Design the bottom member of a welded boom frame. The frame is 1520 mm long and 530 high outside and hangs from a column at one end.

At each end the member meets an upright of rectangular tube, 80 mm along the boom and 60 mm thick; the corners should close without caps. On its front face a steel strip, 55 x 8 mm, is welded for a rail. After welding, the strip is drilled and tapped M6 right through, in pairs 35 mm apart in height about the member's middle. The pairs sit every 200 mm, from 75 to 1475 mm from the hinge end.

Loads on this member: 2.8 kN along it, 256 N down at the tip, and 265 N spread along it from the frame's own weight. The two uprights are 1440 mm apart between centres and keep the ends from tilting. The frame is powder-coated and works indoors. 25 a year.

This member closes a rectangular frame, so I use the uprights' section, 80 x 60 tube with a 3 mm wall, in S235. It is sawn with a 45 degree mitre at each end. The long side, 1520 mm, lies at the bottom, and the corners close by themselves.

With its ends held square, the bending is 256 x 0.72 + 265 x 0.48 = 311 N m. On about 17,000 mm³ that is 18 MPa, plus 3.5 from the push along it: under a tenth of the yield strength.

The strip is tapped after welding, so the tap needs room behind it. I drill 6.6 mm holes in the front wall only, at the rail screws' places, in a jig. They also vent the tube for coating. There are 15, not 16: the upper hole of the last pair falls beyond the mitre and belongs to the upright.

CAD program (CadQuery, mm):

```python
"""Lower chord, drawn upside down about its middle: the long side is up (+Z), the front wall faces +Y, the hinge end is at -X."""

import cadquery as cq

CLEAR = {3: 3.4, 4: 4.5, 5: 5.5, 6: 6.6, 8: 9, 12: 13}  # clearance holes by thread


def grid(xs, ys):
    return [(x, y) for x in xs for y in ys]


def both(size, about=0):
    return (about - size / 2, about + size / 2)


COLUMN_X = -920
COLUMN = 150
HINGE_PLATE_T = 10
BOOM_L = 1520
CHORD_H = 80
CHORD_W = 60
TUBE_WALL = 3
TUBE_R = 6
COLUMN_LUG_L = 35
BOOM_LUG_L = 65
HINGE_X = COLUMN_X + COLUMN / 2 + HINGE_PLATE_T + COLUMN_LUG_L
BOOM_X = HINGE_X + BOOM_LUG_L + BOOM_L / 2
RAIL_X = 40
RAIL_XS, RAIL_YS = range(-700, 701, 200), both(35)
RAIL_HOLES = grid(RAIL_XS, RAIL_YS)
BACK = cq.Plane(origin=(0, 0, 0), xDir=(1, 0, 0), normal=(0, 1, 0))


def rounded_bar(length, w, h, r):
    return cq.Workplane("XY").box(length, w, h).edges("|X").fillet(r)


def mitres(length, depth, width):
    """What is left between two 45 degree cuts; the long side is up (+Z)."""
    low, high = length / 2 - depth - 1, length / 2 + 1
    z = depth / 2 + 1
    return (
        cq.Workplane("XZ")
        .polyline([(low, -z), (high, z), (-high, z), (-low, -z)])
        .close()
        .extrude(width, both=True)
    )


def make_boom_tube(length):
    outer = rounded_bar(length + 2, CHORD_W, CHORD_H, TUBE_R)
    inner = rounded_bar(length + 4, CHORD_W - 2 * TUBE_WALL, CHORD_H - 2 * TUBE_WALL, TUBE_R - TUBE_WALL)
    return outer.cut(inner).intersect(mitres(length, CHORD_H, CHORD_W))


CHORD_RAIL_HOLES = [(x + RAIL_X - BOOM_X, y) for x, y in RAIL_HOLES]  # room for the tap under the strips, and vents
*LOWER_CHORD_HOLES, PAST_MITRE = CHORD_RAIL_HOLES

holes = cq.Workplane(BACK).pushPoints(LOWER_CHORD_HOLES).circle(CLEAR[6] / 2).extrude(CHORD_W)
chord = make_boom_tube(BOOM_L).cut(holes)

result = chord
```
